A solar laminate, 4 mm thick with bare glass edges, forms the robot's roof. Please design the edging for its two short ends: 40 pieces a year.

The finished roof is 1100 × 580 mm over the edging. Measured inward from the roof's end, the laminate's edge lies at 1.7 mm, and the tubes that carry the roof begin at 20 mm, reaching up to the laminate's underside. The two long sides will be cut from whatever section you choose, and must meet yours neatly at the corners.

The edging must guard the glass against knocks and hide its sharp edge from hands. People lean on the corners with up to 200 N, but the tubes carry that. It faces sun and rain for years, and there is no money for a die.

A stock channel does this without a die: extruded 6063, sawn to length and powder coated. It is 15 mm high, 12 mm deep and 1.5 mm thick.

The laminate lies against the underside of the upper flange, bedded in silicone, and 0.2 mm from the web. The flange then covers about 10 mm of glass, enough to hold the bead and keep fingers off the edge. On top it makes a step of only 1.5 mm. At 12 mm deep, the channel stops 8 mm short of the carrying tubes, so it never sits on them and the leaning load stays off it.

The back is 580 mm long, the roof's full width. Both ends are mitred at 45°, so the long sides meet it with the same section running round the corner and no open channel end.

The part in CadQuery (millimetres):

```python
"""Short rim."""

import cadquery as cq

SIDES = (-1, 1)  # lower and upper flange
PANEL_W = 580
RIM_W, RIM_H, RIM_WALL = 12, 15, 1.5
RIM_SECTION = [(y, s * z) for s in SIDES for y, z in [(0, RIM_H / 2), (RIM_W, RIM_H / 2), (RIM_W, RIM_H / 2 - RIM_WALL), (RIM_WALL, RIM_H / 2 - RIM_WALL)][::-s]]

length = PANEL_W

section = cq.Workplane("YZ").polyline(RIM_SECTION).close().extrude(length / 2, both=True)

channel = (
    cq.Workplane("XY")
    .polyline([(length / 2, 0), (length / 2 - RIM_W, RIM_W), (-length / 2 + RIM_W, RIM_W), (-length / 2, 0)])
    .close()
    .extrude(RIM_H / 2, both=True)
    .intersect(section)
)

result = channel
```
